The last gear of a model-aircraft servo carries the horn outside the case: 1.57 N m at stall, with 157 N at the rod, and 20,000 a year. Measured up from the underside of the lower bearing (11 mm outside, 3 wide, on a fixed peg), the upper bearing (bore 6) lies from 7.5 to 11, the roof ends at 11.9 round a 6.3 hole, and horns need a 25-tooth spline 5.9 across, with an M3 x 8 screw through a 2 mm web. A 12-tooth pinion, module 0.5, 20°, shift +0.5, drives it at 2.5 : 1 from 10.5 away, from 1.7 to 5.35, under a wheel that comes within 3.46 of the axis; case blocks, 6.5 to 8 from the axis and from 5.3 up, must stop it at ±100°, and an acetal coupling 5.28 x 2.98 x 1.5, pressed in by its ends, sits above the peg, where its springy jaws turn a sensor.

Spline, stop and coupling pocket would take many cuts from bar. Metal injection moulding forms them together, which pays at this volume. Only the precise faces are cut: the gear is turned, tapped, hobbed, hardened, and ground at both bearing seats. Hardened 420 stainless suits an end that stands in the open.

The 30 teeth are shifted in by 0.5 and 3.5 wide. The lower bearing fits inside the wheel, which saves height and still leaves 1.1 of steel under the tooth roots. Above the wheel, a 6.5 collar passes the neighbouring wheel and ends 0.1 below the upper bearing, as end play.

The stop is a lug 3.6 wide: three teeth carried on upward, so the hob runs straight through. It can't bend or come loose as a pressed pin could.

At the spline's root, round the M3 hole, stall gives about 60 MPa in torsion. The thread is 6.5 deep, for the 6 mm of screw below the web.

CAD program (build123d, mm):

```python
"""Output gear. Origin: on its axis, at the height of the servo's base, 15 below the lower bearing's underside."""

from math import acos, cos, degrees, pi, radians, sin, tan
from typing import NamedTuple
from build123d import *

WIDTH = 21
LEAD_IN = 0.3
PRESSURE_ANGLE, BACKLASH = 20, 0.01  # each gear's teeth are cut this much thin


class Gear(NamedTuple):
    """An involute spur gear; shift is in modules."""

    module: float
    teeth: int
    shift: float
    backlash: float = BACKLASH

    def radius(self, addendum):
        return self.module * (self.teeth / 2 + self.shift + addendum)

    @property
    def tip(self):
        return self.radius(1)

    @property
    def root(self):
        return self.radius(-1.25)

    @property
    def base(self):
        return self.module * self.teeth / 2 * cos(radians(PRESSURE_ANGLE))

    @property
    def flank_foot(self):
        return max(self.base, self.radius(-0.8))

    def half_tooth(self, r):
        """Half the angle that a tooth takes at radius r, in degrees."""
        rack, roll = radians(PRESSURE_ANGLE), acos(min(1, self.base / r))
        thickness = pi / 2 + 2 * self.shift * tan(rack) - self.backlash / self.module
        return degrees(thickness / self.teeth + tan(rack) - rack - tan(roll) + roll)


OUTPUT_WHEEL = Gear(0.5, 30, -0.5)
SPLINE_TEETH, SPLINE_D, SPLINE_ROOT_D, SPLINE_TOP, SPLINE_CHAMFER = 25, 5.9, 5.3, 31, 0.5
SPLINE_FOOT, JOURNAL_LEAD = 26.8, 0.05  # the journal is plain through the roof's hole, and tapers by this much to meet the spline
HORN_THREAD, HORN_PITCH, HORN_THREAD_L, HORN_DRILL_L, DRILL_POINT = 3, 0.5, 6.5, 7.5, 0.45  # M3 x 8 horn screw through a 2 mm web
OUTPUT_Z, OUTPUT_WHEEL_Z, OUTPUT_WHEEL_L = 15.1, 16.6, 3.5
SKIRT_D, COLLAR_D, RELIEF_L, END_PLAY = 12.8, 6.5, 0.2, 0.1
STOP_W = 3.6  # the lug is three of the wheel's teeth carried on upward, with flat outer sides
COUPLING_L = 5.2
COUPLING_W = 2.9
COUPLING_H = 1.5
JAW_ROOM_D = 4
UPPER_BEARING, UPPER_BEARING_Z = (6, 13, 3.5), 22.5  # 618/6, static rating 442 N
LOWER_BEARING, LOWER_BEARING_Z = (5, 11, 3), 15  # 618/5, static rating 282 N
BEARING_RING = 0.8
BEARING_PLAY = 0.004
OUTPUT_JOURNAL_D = UPPER_BEARING[0] - BEARING_PLAY
LOWER_SEAT_D = LOWER_BEARING[1] + BEARING_PLAY
RELIEF_D, COUPLING_Z = LOWER_BEARING[1] - 2 * BEARING_RING, LOWER_BEARING_Z + LOWER_BEARING[2] + RELIEF_L
WHEEL_TOP = OUTPUT_WHEEL_Z + OUTPUT_WHEEL_L
COLLAR_TOP, LUG_TOP = UPPER_BEARING_Z - END_PLAY, UPPER_BEARING_Z - 2 * END_PLAY


def polar(r, angle):
    return r * cos(radians(angle)), r * sin(radians(angle))


def level(z, down=False):
    """A level sketch plane, from which extrusions go up or down."""
    return Plane((0, 0, z), x_dir=(1, 0, 0), z_dir=(0, 0, -1 if down else 1))


def turned(*profile):
    """The solid that an outline of (radius, z) sweeps round the z axis."""
    with BuildPart() as solid:
        with BuildSketch(Plane.XZ):
            Polygon(*profile, align=None)
        revolve(axis=Axis.Z)
    return solid.part


def seat(d, mouth, bottom, lead=LEAD_IN, narrowing=0):
    """A bore with a lead-in at its mouth."""
    inward = lead if bottom > mouth else -lead
    return turned((0, mouth), (d / 2 + lead, mouth), (d / 2, mouth + inward), (d / 2 - narrowing, bottom), (0, bottom))


def toothed(gear):
    """A gear's outline, with round roots and one tooth on +x."""
    pitch = 360 / gear.teeth
    radii = [gear.flank_foot + (gear.tip - gear.flank_foot) * step for step in (0, 0.1, 0.35, 0.65, 1)]
    rising = [polar(r, -gear.half_tooth(r)) for r in radii]
    falling = [polar(r, gear.half_tooth(r)) for r in reversed(radii)]
    with BuildLine() as tooth:
        Spline(*rising)
        ThreePointArc(rising[-1], (gear.tip, 0), falling[0])
        Spline(*falling)
        ThreePointArc(falling[-1], polar(gear.root, pitch / 2), polar(radii[0], pitch - gear.half_tooth(radii[0])))
    return Face(Wire([edge.rotate(Axis.Z, k * pitch) for k in range(gear.teeth) for edge in tooth.edges()]))


def spline_outline():
    """Corners of the horn's spline; crest and root each take an eighth of the pitch."""
    pitch = 360 / SPLINE_TEETH
    return [polar(d / 2, (k + share) * pitch) for k in range(SPLINE_TEETH)
            for d, share in ((SPLINE_D, -1 / 16), (SPLINE_D, 1 / 16), (SPLINE_ROOT_D, 7 / 16), (SPLINE_ROOT_D, 9 / 16))]


def stop_lug(wheel):
    """The strip of a wheel's plan that goes on upward as the lug."""
    with BuildSketch() as plan:
        add(wheel)
        Rectangle(WIDTH, STOP_W, align=(Align.MIN, Align.CENTER), mode=Mode.INTERSECT)
    return plan.sketch


def coupling_pocket():
    """It holds the coupling by its two ends, and leaves the jaws free."""
    with BuildSketch() as plan:
        SlotOverall(COUPLING_L, COUPLING_W)
        Circle(JAW_ROOM_D / 2)
    return plan.sketch


def journal_profile():
    """The output's ground journal and its lead-in, (radius, z) upward."""
    r = OUTPUT_JOURNAL_D / 2
    return [(r, COLLAR_TOP), (r, SPLINE_FOOT - LEAD_IN), (r - JOURNAL_LEAD, SPLINE_FOOT)]


spline = SPLINE_D / 2
with BuildPart() as gear:
    # Spline
    with BuildSketch(level(SPLINE_FOOT)):
        Polygon(*spline_outline(), align=None)
    extrude(amount=SPLINE_TOP - SPLINE_FOOT)
    add(turned((spline - SPLINE_CHAMFER, SPLINE_TOP), (spline + SPLINE_CHAMFER, SPLINE_TOP),
               (spline + SPLINE_CHAMFER, SPLINE_TOP - 2 * SPLINE_CHAMFER)), mode=Mode.SUBTRACT)
    # Skirt, wheel, collar and journal
    add(turned((0, OUTPUT_Z), (SKIRT_D / 2, OUTPUT_Z), (SKIRT_D / 2, WHEEL_TOP), (COLLAR_D / 2, WHEEL_TOP),
               (COLLAR_D / 2, COLLAR_TOP), *journal_profile(), (0, SPLINE_FOOT)))
    with BuildSketch(level(OUTPUT_WHEEL_Z)):
        add(toothed(OUTPUT_WHEEL))
    extrude(amount=OUTPUT_WHEEL_L)
    # Stop lug
    extrude(Pos(0, 0, WHEEL_TOP) * stop_lug(toothed(OUTPUT_WHEEL)), amount=LUG_TOP - WHEEL_TOP, dir=(0, 0, 1))
    # Seat of the lower bearing and pocket of the coupling
    add(seat(LOWER_SEAT_D, OUTPUT_Z, COUPLING_Z - RELIEF_L), mode=Mode.SUBTRACT)
    with BuildSketch(level(COUPLING_Z, down=True)):
        Circle(RELIEF_D / 2)
    extrude(amount=RELIEF_L, mode=Mode.SUBTRACT)
    extrude(Pos(0, 0, COUPLING_Z) * coupling_pocket(), amount=COUPLING_H, mode=Mode.SUBTRACT)
    # Hole for the horn screw
    add(seat(HORN_THREAD, SPLINE_TOP, SPLINE_TOP - HORN_THREAD_L), mode=Mode.SUBTRACT)
    drill, bottom = (HORN_THREAD - HORN_PITCH) / 2, SPLINE_TOP - HORN_DRILL_L
    add(turned((0, SPLINE_TOP), (drill, SPLINE_TOP), (drill, bottom), (0, bottom - DRILL_POINT)), mode=Mode.SUBTRACT)

result = gear.part
```
